A countershaft in a robot's arm links two toothed belts, and one housing must hold its bearings. Datum: top of the arm's plate, on the countershaft's axis; x runs along the arm.

- Plate: 22 thick, with a slot 35 x 32, long in x; M4 threads at (±33, ±7).
- To tension a belt, the housing slides 1.5 mm either way in x and is then locked.
- Shaft: two ball bearings, 10 x 26 x 8, with lower faces at z -19 and z 5.
- Belt pulls at peak: 260 N at z -50, and 97 N the other way at z -32.
- A 2 N m brake sits on top at z 18, on four M3 on Ø48 at 45°.
- Walls 48 apart stand on both sides.
- 400 a year.

Both bearings must line up, so they share one Ø26 bore, turned in a single setting in 6061-T6. A 2 mm lip below and a ring groove above hold them in.

The lower bearing lies inside the plate, as near the belts as the layout allows. A spigot of Ø31.9, 21 long, surrounds it. It fits the slot's 32 mm width and so guides the housing while it slides. Two ears, 8 thick and 80 over their ends, carry four slots of 7.5 x 4.5, which give the 1.5 mm of travel each way.

After turning, both flanks are milled to 46 mm, which leaves 1 mm to each wall. The body above the ears, Ø55 before that cut, ends at the brake's seat and has M3 threads 8.5 deep.

The part in build123d (millimetres):

```python
"""Bearing carrier."""

import math
from collections import namedtuple
from build123d import *

Holes = namedtuple("Holes", "kind d depth places")  # a row of a hole table; each hole runs along -z of its place
PITCH = {3: 0.5, 4: 0.7, 5: 0.8, 6: 1, 8: 1.25}
CLEAR = {3: 3.4, 4: 4.5, 5: 5.5, 6: 6.6, 8: 9, 10: 11}
DOWN = (Align.CENTER, Align.CENTER, Align.MAX)


def polar(radius, angles, x=0):
    return [(x + radius * math.cos(math.radians(a)), radius * math.sin(math.radians(a))) for a in angles]


def circle(diameter, count, start=0, x=0):
    return polar(diameter / 2, [start + 360 * k / count for k in range(count)], x)


def pairs(*points):
    return [(x, side * y) for x, y in points for side in (1, -1)]


def from_above(points, z):
    return [Location((x, y, z)) for x, y in points]


LEAD_IN = 0.5
PLATE_TOP = 280
SLIDE = 1.5  # travel each way for tensioning a belt
CARRIER_D, CARRIER_SPIGOT, CARRIER_LOW, CARRIER_TOP, CARRIER_EAR_D, CARRIER_EAR_T = 55, 32, -21, 18, 80, 8  # countershaft
CARRIER_SCREWS, CARRIER_W = pairs((-33, 7), (33, 7)), 46  # in slots of its ears
BRAKE_SCREWS = circle(48, 4, 45)
COUNTER_BEARINGS = (261, 285)
CIRCLIP_SLOT = 1.3
CARRIER_GROOVE = 27.2, (COUNTER_BEARINGS[1] + 8 - PLATE_TOP, COUNTER_BEARINGS[1] + 8 - PLATE_TOP + CIRCLIP_SLOT)  # DIN 472
CARRIER_HOLES = [Holes("tap", 3, 8.5, from_above(BRAKE_SCREWS, CARRIER_TOP))]


def figure(corners, plane=Plane.XY):
    """A closed outline; a third number rounds its corner."""
    clockwise = sum(a[0] * b[1] - b[0] * a[1] for a, b in zip(corners, corners[1:] + corners[:1])) < 0
    with BuildSketch(plane) as sketch:
        Polygon(*[c[:2] for c in (corners[::-1] if clockwise else corners)], align=None)
        for x, y, radius in (c for c in corners if len(c) > 2):
            fillet(sketch.vertices().sort_by_distance((x, y, 0))[0], radius)
    return sketch.sketch


def level(z):
    return Plane.XY.offset(z)


def rise(sketch, height, taper=0, mode=Mode.ADD):
    """Extrudes a level sketch up or down; a taper narrows it on the way."""
    way = (0, 0, math.copysign(1, height))
    with BuildPart() as prism:
        extrude(sketch, amount=abs(height), dir=way)
        if taper:
            draft([f for f in prism.faces() if abs(f.normal_at().Z) < 0.1], Plane(origin=sketch.face().center(), z_dir=way), taper)
    add(prism.part, mode=mode)


def turn(corners, x=0, mode=Mode.ADD):
    """Revolves (radius, height) corners about an upright axis."""
    return revolve(figure(corners, Plane.XZ.shift_origin((x, 0, 0))), Axis((x, 0, 0), (0, 0, 1)), mode=mode)


def block(xs, ys, zs, mode=Mode.ADD):
    with Locations((min(xs), min(ys), min(zs))):
        Box(abs(xs[1] - xs[0]), abs(ys[1] - ys[0]), abs(zs[1] - zs[0]), align=Align.MIN, mode=mode)


def slots(points, length, width, z):
    with BuildSketch(level(z)) as sketch:
        with Locations(*points):
            SlotOverall(length, width)
    return sketch.sketch


def cut_holes(table):
    for kind, d, depth, places in table:
        with Locations(*places):
            if kind == "sink":
                Cone(0, d / 2, depth, align=DOWN, mode=Mode.SUBTRACT)
            else:
                Cylinder(d / 2, depth, align=DOWN, mode=Mode.SUBTRACT)
            if kind == "tap":
                Cylinder((d - PITCH[d]) / 2, depth + 2 * PITCH[d], align=DOWN, mode=Mode.SUBTRACT)
            if kind == "ream":
                Cylinder(round(d) / 2 - 0.1, depth + 1, align=DOWN, mode=Mode.SUBTRACT)


def carrier_section():
    """Both 6000 bearings sit in one bore, between a lip and a DIN 472 ring."""
    seat, spigot, c = 13, CARRIER_SPIGOT / 2 - 0.05, LEAD_IN
    lip, (groove, (ring, over_ring)) = COUNTER_BEARINGS[0] - PLATE_TOP, CARRIER_GROOVE
    return [(11.5, CARRIER_LOW), (spigot - c, CARRIER_LOW), (spigot, CARRIER_LOW + c), (spigot, 0), (CARRIER_EAR_D / 2, 0), (CARRIER_EAR_D / 2, CARRIER_EAR_T),
            (CARRIER_D / 2, CARRIER_EAR_T), (CARRIER_D / 2, CARRIER_TOP - c), (CARRIER_D / 2 - c, CARRIER_TOP), (seat + c, CARRIER_TOP), (seat, CARRIER_TOP - c),
            (seat, over_ring), (groove / 2, over_ring), (groove / 2, ring), (seat, ring), (seat, lip), (11.5, lip)]


with BuildPart() as carrier:
    turn(carrier_section())
    block((-CARRIER_EAR_D, CARRIER_EAR_D), (-CARRIER_W / 2, CARRIER_W / 2), (CARRIER_LOW, CARRIER_TOP), Mode.INTERSECT)
    rise(slots(CARRIER_SCREWS, CLEAR[4] + 2 * SLIDE, CLEAR[4], 0), CARRIER_EAR_T, mode=Mode.SUBTRACT)
    cut_holes(CARRIER_HOLES)

result = carrier.part
```
